- Turns the push of a connecting rod into the beat of the left wing, and passes it on to the right wing's arm.
- Datum: hinge axis, at the rear face of the hinge pin's head; depths run aft.
- Hinge pin: 1.50 mm, from 0 to the frame's face at 3.5 mm.
- Link pin: 12 mm from the hinge, toward the middle, 1.21 mm at its seat, with its tip peened flush into this arm's rear face. The rod on it is 1.1 mm thick and has its rear face at 0.
- The right arm's blade, at depths 1.1 to 2.2 mm, must run on the same pin. Its tip comes within 7.0 mm of the hinge.
- Wing spar: 0.9 mm carbon rod at depth 1.65 mm, 1.7 mm above the hinge axis, rising 11.5° outward when the arm is level.
- A gear of 9.2 mm radius turns 10.5 mm inward and 17.5 mm below.
- Motion: 30° each way, up to 18 beats a second.
- Loads: 6 N at the link pin, 35 mN·m from the wing.
- 20 a year.

The right arm's blade has to share the link pin, so this arm ends in a fork that holds the pin on both sides. The cheeks are 0.9 mm thick with a 1.3 mm gap, 0.1 mm clear of the blade on each side. The gap starts 6.3 mm from the hinge, because the blade's tip reaches 7.0.

The rod's middle lies 1.1 mm in front of the front cheek's, and the cheeks' middles are 2.2 mm apart. This wing takes 35 N·mm / 12 mm, about 3 N, of the rod's 6 N, and the blade, midway between the cheeks, takes the other 3 N. So the front cheek carries 6 N × 3.3 / 2.2 − 3 N / 2 = 7.5 N, and the rear one 4.5 N the other way. At the fork's root that is 7.5 N × 5.7 mm. A straight arm 3 mm deep would see about 32 MPa there. The arm deepens to 4.2 mm further out and is 3.6 mm at the root, which brings it to about 22 MPa. Moist nylon yields at about 40 MPa, so the deeper arm bears the pull, but at 18 beats a second it can still tire: look for cracks at the fork's root.

The spar's socket is 5.6 mm deep and 0.95 mm wide, so 35 N·mm presses its wall with about 8 MPa.

The hub is bored 1.55 mm. A collar 0.2 mm high keeps the arm off the frame. Milling nylon needs no mould, and the fork's gap is one cut from the edge.

The model, in CadQuery:

```python
"""Left rocker. The origin is on the hinge axis at the arm's front face, 0.1 mm aft of the brief's datum; x runs along the arm, y up, z aft."""

from math import sqrt
import cadquery as cq

MOUTH = 0.3
ROCKER_W = 3.1
PIN_SEAT = 1.2
SHOULDER_RUN = 1.55
GLUE_GAP = 0.05
ROCKER_HUB_D, COLLAR_D, COLLAR_H = 3.2, 2.4, 0.2  # the collar keeps the arm off the frame
ARM_L, ARM_END_D = 12, 2.8
ARM_BELLY_D, ARM_BELLY_FROM = 4.2, 3.2  # the arm deepens from ARM_BELLY_FROM to SLOT_FROM; the right arm has the same belly, and its slot for the link pin starts there
CHEEK_T = 0.9
CHEEK_FROM = 6.3
CHEEK_FILLET = 0.5
CHEEK_GAP = ROCKER_W - 2 * CHEEK_T
SLOT_FROM = 8.8
DIHEDRAL = 11.5  # of the spar, with the arm level
SPAR_RISE, SOCKET_OUT, SOCKET_IN, SOCKET_H, SPAR_SEAT = 1.7, 3.2, 3.6, 2.2, 2.4
SPAR_D = 0.9


def hull(x1, d1, x2, d2):
    """A taut band round two circles on the arm's centre line, as wide as the rocker."""
    r1, r2 = d1 / 2, d2 / 2
    s = (r1 - r2) / (x2 - x1)
    c = sqrt(1 - s**2)
    return (
        cq.Workplane("XY")
        .moveTo(x1 + r1 * s, r1 * c)
        .threePointArc((x1 - r1, 0), (x1 + r1 * s, -r1 * c))
        .lineTo(x2 + r2 * s, -r2 * c)
        .threePointArc((x2 + r2, 0), (x2 + r2 * s, r2 * c))
        .close()
        .extrude(ROCKER_W)
    )


def socket_hole(floor, mouth, d):
    """A drilled hole with a lead-in, whose cone runs out past the mouth."""
    floor, mouth = cq.Vector(*floor), cq.Vector(*mouth)
    out = (mouth - floor).normalized()
    bore = cq.Solid.makeCylinder(d / 2, (mouth - floor).Length, floor, out)
    lead_in = cq.Solid.makeCone(d / 2, d / 2 + 2 * MOUTH, 2 * MOUTH, mouth - out * MOUTH, out)
    return cq.Workplane(obj=bore).union(cq.Workplane(obj=lead_in))


# Spar socket
head = (
    cq.Workplane("XY")
    .box(SOCKET_IN + SOCKET_OUT, SOCKET_H, ROCKER_W, centered=(True, True, False))
    .edges("|Z")
    .fillet(0.4)
    .translate(((SOCKET_IN - SOCKET_OUT) / 2, SPAR_RISE, 0))
    .rotate((0, 0, 0), (0, 0, 1), -DIHEDRAL)
)
spar_socket = socket_hole(
    (SPAR_SEAT, SPAR_RISE, ROCKER_W / 2),
    (-SOCKET_OUT, SPAR_RISE, ROCKER_W / 2),
    SPAR_D + GLUE_GAP,
).rotate((0, 0, 0), (0, 0, 1), -DIHEDRAL)

# The front face lies on z = 0.
rocker = (
    hull(ARM_BELLY_FROM, ARM_END_D, SLOT_FROM, ARM_BELLY_D)
    .union(hull(SLOT_FROM, ARM_BELLY_D, ARM_L, ARM_END_D))
    .union(hull(0, ROCKER_HUB_D, ARM_L, ARM_END_D))
    .union(head)
    .union(cq.Workplane("XY").circle(COLLAR_D / 2).extrude(ROCKER_W + COLLAR_H))
    .cut(cq.Workplane("XY").circle(SHOULDER_RUN / 2).extrude(ROCKER_W + COLLAR_H))
    .cut(spar_socket)
)

# What is cut from the arm's end, between the cheeks
arm_relief = (
    cq.Workplane("XY")
    .box(ARM_L, 2 * ROCKER_HUB_D, CHEEK_GAP)
    .edges("|Y")
    .fillet(CHEEK_FILLET)
    .translate((CHEEK_FROM + ARM_L / 2, 0, ROCKER_W / 2))
)

result = rocker.cut(socket_hole((ARM_L, 0, 0), (ARM_L, 0, ROCKER_W), PIN_SEAT)).cut(arm_relief)
```
